Between the shoulder and the elbow of a picking robot, two metal end pieces have to be joined into one stiff link. The datum is the shoulder of the lower end piece.

- The two end pieces face each other with their shoulders 229 mm apart. Each shoulder is 88 mm across, and the outside should run on flush.
- From each shoulder a sleeve 78.9 mm across and 30 mm long points inward.
- Each sleeve has three radial holes of 5.3 mm for 5 mm dowels, 15 mm from its shoulder, at 90°, 180° and 270°. The two ends must line up in angle.
- Two leads, 3.5 and 2.4 mm thick, run through the middle.
- Load: 330 Nm in bending or in twist, when a brake catches.
- The link hangs on the shoulder's motor, so mass counts.
- Damp greenhouse air; 400 a year.

The load is modest and the link should be light and stiff, so I take a round aluminium tube with the largest diameter allowed, 88 mm. The wall is 5 mm, which makes it 0.8 kg.

Both ends are bored on the lathe to 79 mm, 31 mm deep. That leaves 0.1 mm on the diameter for epoxy round the sleeves. In twist the bond carries 330,000 / (2π × 39.45² × 30) = 1.1 MPa.

The weakest section is at the dowels, where the wall is 4.5 mm and has two 5 mm holes opposite each other. There 330 Nm in bending gives about 15 MPa.

The dowel holes are 5 mm and hold their pins tight. The sleeves' holes are 0.3 mm wider and fill with epoxy, so the pins line up each end to within about 0.2°. The tube's six holes are drilled in one setting, so that they add no error of their own. Paint covers tube and dowels.

The part in build123d (millimetres):

```python
"""Upper arm tube."""

from types import SimpleNamespace
from build123d import *

UPPER_ARM = 429  # axis 2 to axis 3
LEAD_IN, EDGE = 0.5, 0.3
DRILL_POINT = 0.3  # its length, times the drill's diameter
MODULE = dict(
    name=("Large", "Small"),
    # the metals of output flange, clamp ring and hub: the wrist's are light, for the shoulder's sake
    carrier=("steel C45", "aluminium 6061-T6"), clamp=("steel C45", "aluminium 7075-T6"), hub_metal=("alloy steel 42CrMo4", "aluminium 7075-T6"),
    # housing
    barrel_d=(120, 84), port_d=(118, 78), port_z=(76, 57), port_x=(75, 50), wall=(4.5, 3.5),
    back_r=(52, 39), crotch_r=(4, 2),
    rim_x=(45, 33), rim_half=(57, 39.5), rim_egg=(0.01, 0.08),  # the cap's rim: its reach toward the port, and its oval
    ring_d=(96, 68), ring_z=(52, 39), boss_d=(82, 60), boss_z=(87, 65),  # gear ring and motor boss
    # Beside a spigot or pilot every dowel is a coiled spring pin, which takes up the error between two drilled holes
    # seams: radial dowels carry the torque, and radial screws draw the port's ring tight on the spigot
    spigot_d=(98, 64), spigot_len=(13, 9), spigot_bore=(82, 50), collar_d=(114, 74.5),
    seam_count=(12, 8), seam_m=(4, 3), seam_screw=(12, 8), seam_z=(7, 4.5), seam_dowel=((4, 16), (3, 12)),
    seat_end_d=(16, 12), band_w=(11.5, 7.8),
    # crossed-roller bearing RB7013 or RA5008 and its clamps
    roller_bore=(70, 50), roller_d=(100, 66), roller_z=(4.5, 3.5), roller_w=(13, 8), race_d=(78, 54), relief_d=(92, 60),
    clamp_d=(115, 80), clamp_pcd=(107, 72), clamp_count=(12, 8),
    flange_pcd=(57, 40), flange_m=(5, 3), flange_screw=(14, 10), flange_dowel=((5, 12), (3, 8)), flange_bore=(42, 28.5), dish_z=(-6, -4.5), hub_bore=(65, 45), hub_z=(20, 13.5),
    # strain-wave set, high-torque size 25 or standard size 17, 34 or 26.5 from the cup's boss to the back of the circular spline
    ratio=(120, 100),
    cup_boss_d=(40, 27.2), cup_boss_z=(8, 4), cup_floor_z=(11, 6.5), cup_boss_w=(6, 4.5), cup_d=(62.4, 42.6), cup_pcd=(30, 20), cup_m=(6, 4), cup_screw=(20, 14),
    gear_d=(85, 60), gear_z=(32, 24), gear_w=(10, 6.5), gear_pcd=(75, 54), gear_m=(4, 3), gear_screw=(20, 16),
    cup_dowel=((5, 16), (3, 12)), gear_dowel=((4, 16), (3, 12)), gear_dowel_z=(36, 26.5),
    pin_floor=(1, 0.8), pin_room=(0.5, 0.3),  # spring pins are hollow, so their holes in hub and nut ring stop short of the gear's grease
    wave_z=(28, 21), wave_w=(5, 4.5), wave_lead_in=(0.8, EDGE), wave_dish_d=(44, 31),
    # bearing plate, ball bearings 6805 or 6803, and the seals on both sides of the wave generator: the inner one runs on the shaft's nose
    plate_w=(4, 3.5), plate_boss_d=(42, 30), seal_d=(32, 23), seal_z=(34.5, 27), seal_w=(4, 3), nose_d=(22, 15), inner_seal_d=(28, 21),
    shaft_d=(25, 17), shaft_bore=(19, 13), ball_d=(37, 26), ball_w=(7, 5), ball_race_d=(28.8, 19.9),
    # frameless motor
    stator_d=(68, 48), stator_bore=(46, 29), stator_z=(49, 40), stack=(28, 14), winding=(4, 3), rotor_bore=(28, 19.5), rotor_len=(28, 15), rotor_collar=(1.5, 2),
    lead_y=(-9, -6),
    # cable tube, brake, encoders and boards
    tube_d=(18, 12), tube_bore=(15, 10), bush_d=(20, 14), catch_r=(31.5, 21),
    # The nested wave springs, in N and N/mm. The bearings' keeps above the wave generator's thrust over 0.3 of tolerance
    bearing_spring=((170, 70), (85, 45)), brake_spring=((150, 70), (65, 40)),
    ring=((20, 34), (15, 29)), head=("iC-MU150", "iC-MU"), head_r=(13.48, 11.24),  # two-track nonius rings of 32 pole pairs, and their read heads
    board_d=(82, 59), board_flat=(33, 20.5), board_hole=(21, 15), spacer_pcd=(74, 52),
    power_d=(3.5, 3), bus_d=(2.4, 2), motor_lead_d=(3.5, 2.8), bend_r=(12, 9), tube_plug_y=(25, 18.5),
    # cap: its screws in the plane of the rim, and the ovals of its side and its top (front x, z, back x, z, half width) above the rim's lowest point
    cap_wall=(2.5, 2), cap_m=(3, 2.5), cap_screw=(8, 8), cap_seat=(2.5, 2), cap_lug=(10, 8), cap_stop=(5.4, 4.9),
    cap_holes=(((-65, 0), (56, 22), (56, -22)), ((-46.5, 0), (42, 14.5), (42, -14.5))),
    cap_rows=(((-58.5, 50, 40, 106, 53), (-48.5, 83, 32, 106.5, 43)), ((-41.5, 42, 27, 78, 35), (-35, 72, 19, 81.5, 29))),  # the sides have draft
    cap_shoulder=((0.18, 0.13), (0.25, 0.22)),
    # ratings at the joint
    rated=(140, 39), peak=(180, 54), speed=(180, 225),
)
BAND_T = 1.5
PILOT_LEN = 1.5
RUN_GAP = 0.5
WASHER_GAP = 1.5
LIP_T, LIP_W, PLATE_STEP = 2, 1.25, 0.5  # the housing's lip locates the rear bearing, and the bearing plate has a seat of its own
STATOR_LEDGE, WINDING_ROOM, BALL_WALL = 1.5, 1, 3.5  # the stator stops on a ledge, and the large one's windings lie in recesses round the two bearings
SLEEVE_FLANGE = 0.6
SHIM_T = 0.2
PRESSURE_T = 0.8
LINING_T = 0.5
RATCHET_T = 1.5
RATCHET_RIM = 3.5
SLEEVE_NECK = 1
NUT_T = 3.3
HEAD_T = 0.9
HEAD_GAP = 0.4
LOW_SPACER = 10
HIGH_SPACER = 8
ENCODER_BOARD_T = 1.2
DRIVE_BOARD_T = 1.6
GUIDE_RIM = 0.75
TIE_W = 2.5


def module(size):
    """The sizes of one kind of module, with those that follow from them."""
    s = SimpleNamespace(**{name: pair[size] for name, pair in MODULE.items()})
    s.rebate_d = s.port_d - 2 * BAND_T
    s.seam_seat = s.rebate_d - 2 * (s.seam_m + EDGE)
    s.roller_end = s.roller_z + s.roller_w
    s.gear_end = s.gear_z + s.gear_w
    s.ledge_z = s.gear_end + s.plate_w
    s.plate_d = s.gear_d - PLATE_STEP
    s.washer_z = s.seal_z + s.seal_w
    s.front_ball_z = s.washer_z + WASHER_GAP
    s.inner_seal_z = s.wave_z - 1 - s.seal_w
    s.nose_z = s.inner_seal_z + RUN_GAP
    s.stack_end = s.stator_z + s.stack
    s.recess_d = s.stator_d - 2 * STATOR_LEDGE
    s.recess_z = s.stack_end + s.winding + WINDING_ROOM
    s.front_recess_z = s.stator_z - s.winding - WINDING_ROOM
    s.ball_boss_d = s.ball_d + 2 * BALL_WALL
    s.ball_floor_z = s.boss_z - LIP_T
    s.rear_ball_z = s.ball_floor_z - s.ball_w
    s.lip_d = s.ball_d - 2 * LIP_W
    s.shaft_end_d = s.shaft_d - 1
    s.neck_d = s.shaft_d + 2 * SLEEVE_NECK
    s.spring_d = s.lip_d - 2 * RUN_GAP
    s.lining_d = s.rotor_bore + 2 * RATCHET_RIM - 0.5
    s.shim_z = s.ball_floor_z + RUN_GAP + SLEEVE_FLANGE
    s.pressure_z = s.shim_z + SHIM_T + WASHER_GAP
    s.ratchet_z = s.pressure_z + PRESSURE_T + LINING_T
    s.step_z = s.ratchet_z + RATCHET_T + LINING_T
    s.motor_ring_z = s.step_z + NUT_T
    s.shaft_end = s.motor_ring_z - 0.2
    s.cup_boss_end = s.cup_boss_z + s.cup_boss_w
    s.hub_floor_z = s.cup_boss_z + PILOT_LEN
    s.flange_dowel_depth = s.hub_floor_z - s.pin_floor - DRILL_POINT * s.flange_dowel[0]
    s.flange_dowel_z = s.flange_dowel_depth - s.pin_room - s.flange_dowel[1]
    s.cup_dowel_depth = s.cup_screw - s.cup_boss_end - s.pin_floor - DRILL_POINT * s.cup_dowel[0]
    s.cup_dowel_z = s.cup_boss_end + s.cup_dowel_depth - s.pin_room - s.cup_dowel[1]
    s.lead_z = s.stack_end + 1
    s.encoder_z = s.boss_z + LOW_SPACER
    s.output_ring_z = s.encoder_z + ENCODER_BOARD_T + HEAD_T + HEAD_GAP
    s.drive_z = s.encoder_z + ENCODER_BOARD_T + HIGH_SPACER
    s.plug_z = s.drive_z + DRIVE_BOARD_T
    s.lane = s.power_d / 2 + 0.1
    s.tie_y = s.board_hole / 2 + GUIDE_RIM + RUN_GAP + TIE_W / 2
    return s


LARGE = module(0)
UPPER = SimpleNamespace(d=88, wall=5, flare=25, rim=8, wrap=36, pins=(90, 180, 270), pin=(5, 10))
SLEEVE_LEN = 30
SEAT_CUT = 1
UPPER_LEN = UPPER_ARM - 2 * LARGE.port_x
DOWN = (Align.CENTER, Align.CENTER, Align.MAX)


def radial(d, z, angles):
    """Places on a cylinder, their z pointing outward."""
    return [Rot(0, 0, angle) * Pos(d / 2, 0, z) * Rot(0, 90, 0) for angle in angles]


def bore(d, depth):
    Cylinder(d / 2, depth, align=DOWN, mode=Mode.SUBTRACT)


def half_section(corners):
    """The face of a round piece from corners (diameter, z); a third figure chamfers that corner, or rounds it if negative."""
    with BuildSketch() as section:
        Polygon(*[(c[0] / 2, c[1]) for c in corners], align=None)
        for d, z, size in (c for c in corners if len(c) > 2):
            corner = section.vertices().sort_by_distance((d / 2, z, 0))[0]
            if size > 0:
                chamfer(corner, size)
            else:
                fillet(corner, -size)
    return Plane.XZ * section.sketch.face()


def turned(corners, mode=Mode.ADD):
    revolve(half_section(corners), Axis.Z, mode=mode)


def seat_d(link):
    return link.d - 2 * link.wall + SEAT_CUT


def link_pins(link, z, d=None):
    """The radial dowels through a tube and the sleeve whose lower end is at z, where they cross the diameter d."""
    return radial(d or link.d, z + SLEEVE_LEN / 2, link.pins)


def tube_section(link, length):
    inner, seat, depth = link.d - 2 * link.wall, seat_d(link), SLEEVE_LEN + 1
    return [(seat, 0, LEAD_IN), (link.d, 0), (link.d, length), (seat, length, LEAD_IN), (seat, length - depth), (inner, length - depth - 1), (inner, depth + 1), (seat, depth)]


def tube_pins(link, length):
    return link_pins(link, 0) + link_pins(link, length - SLEEVE_LEN)


UPPER_TUBE_LEN = UPPER_LEN - 2 * UPPER.flare
link = UPPER
length = UPPER_TUBE_LEN

with BuildPart() as piece:
    turned(tube_section(link, length))
    with Locations(*tube_pins(link, length)):
        bore(link.pin[0], link.pin[1])

result = piece.part
```
